This part meters the refrigerant in a bath cooler that has no expansion valve. It must pass about 3.1 kg/h of R134a with the evaporator at −24 °C, and more with a warmer bath, from 9 to 14 bar in the condenser down to 1 to 2 bar in the evaporator, and let the pressures equalise after a stop.

Origin on the bench under the bath's centre; x right seen from the rear, y forward, z up, mm.
- Inlet: the drier's end at (87, 35, 32.5), open toward the rear, bore 1.9 for the first 7 mm and then widening to 6.5, overlap at least 8.
- Outlet: a 6.35 tube with its mouth at (60, −179, 218), open toward +x. A bush with a 1.9 bore fills its first 8 mm.
- Beside the route the compressor's shell reaches x = 74.5 and rocks on rubber. An upright at y = −121 has its inner face at x = 99.1, and the part can be tied to it.

All joints are brazed. Annual need: 1,500.

The pressure drop has to come from the tube's own friction, so bore and length are the real design. I choose a bore of 0.7 mm and 2.1 m of tube; this is an estimate, and the flow is still to be tested.

The drier and the outlet are only some 0.3 m apart, so most of the length is wound up. Just over six turns, 90 mm across, stand on edge between compressor and upright. At a pitch of 2.2 mm they take 16 mm of the 24.6 mm there. They lie 1.8 mm from the upright, ready to be tied, and at least 7 mm from the rocking shell.

Copper of 1.8 mm outside diameter bends easily and brazes to its neighbours. The turns' corners have a 43 mm radius, 24 diameters, so the bore stays round.

The outlet end runs 25 mm into the larger tube, 17 mm past the bush, where solder cannot reach and block it. The inlet end overlaps the drier by 13 mm and so stands 6 mm past its 7 mm bore. With the least overlap, 8 mm, it would stand only 1 mm past the bore, where solder can reach and block it.

The part in build123d (millimetres):

```python
"""Capillary."""

from build123d import *

FOOT_H = 12
BASE_T = 1.5
FLOOR_Z = FOOT_H + BASE_T
DECK_SCREW_Y = 121
LINE_R = 13
INLET_LAP = 13  # the end stands 6 past the drier's 7 mm bore, out of the solder's reach
ROWS = 8
ROW_PITCH = 25
ROW_Z = [19 + k * ROW_PITCH for k in range(ROWS)]
SIDE_RUN = 87
REAR_RUN = -179
SUCTION_LOOP = (-84, 60, 200)
LAGGING_D = 18
FEED = Vector(60, REAR_RUN, SUCTION_LOOP[2] + LAGGING_D)  # the outlet tube's mouth, where the capillary is brazed in
DRIER_Y = 35
DRIER_Z = FLOOR_Z + ROW_Z[0]
CAP_D, CAP_WALL = 1.8, 0.55  # 2.1 m of this bore pass the 3.1 kg/h that the compressor draws at -24 C
CAP_X, CAP_Y, CAP_Z, CAP_COIL, CAP_PITCH, CAP_TURNS = 90, -DECK_SCREW_Y, 125, 45, 2.2, 6.5
CUT = Mode.SUBTRACT


def wound(turn, pitch, count):
    """Corners of a coil: those of one turn, repeated, advancing by the vector pitch each turn."""
    return [tuple(Vector(turn[k % 4]) + Vector(pitch) * k / 4) for k in range(count)]


CAP_LOOPS = wound([(CAP_X - CAP_TURNS * CAP_PITCH / 2, CAP_Y + i * CAP_COIL, CAP_Z + j * CAP_COIL) for i, j in ((1, -1), (-1, -1), (-1, 1), (1, 1))], (CAP_PITCH, 0, 0), round(4 * CAP_TURNS) + 1)
CAPILLARY = ([(SIDE_RUN, DRIER_Y + INLET_LAP, DRIER_Z), (SIDE_RUN, DRIER_Y - 25, DRIER_Z), *CAP_LOOPS, (CAP_LOOPS[-1][0], FEED.Y, FEED.Z), FEED - (25, 0)],
             [CAP_COIL - CAP_D] * (len(CAP_LOOPS) + 1) + [LINE_R], CAP_D, CAP_WALL)


def tube(path, radius, d, wall=None):
    """A bent tube or rod that starts at the origin."""
    with BuildPart() as bent:
        with BuildLine() as centre:
            FilletPolyline(*[Vector(p) - Vector(path[0]) for p in path], radius=radius)
        with BuildSketch(Plane((0, 0, 0), z_dir=Vector(path[1]) - Vector(path[0]))):
            Circle(d / 2)
            if wall:
                Circle(d / 2 - wall, mode=CUT)
        sweep(path=centre.wire())
    return bent.part


result = tube(*CAPILLARY)
```
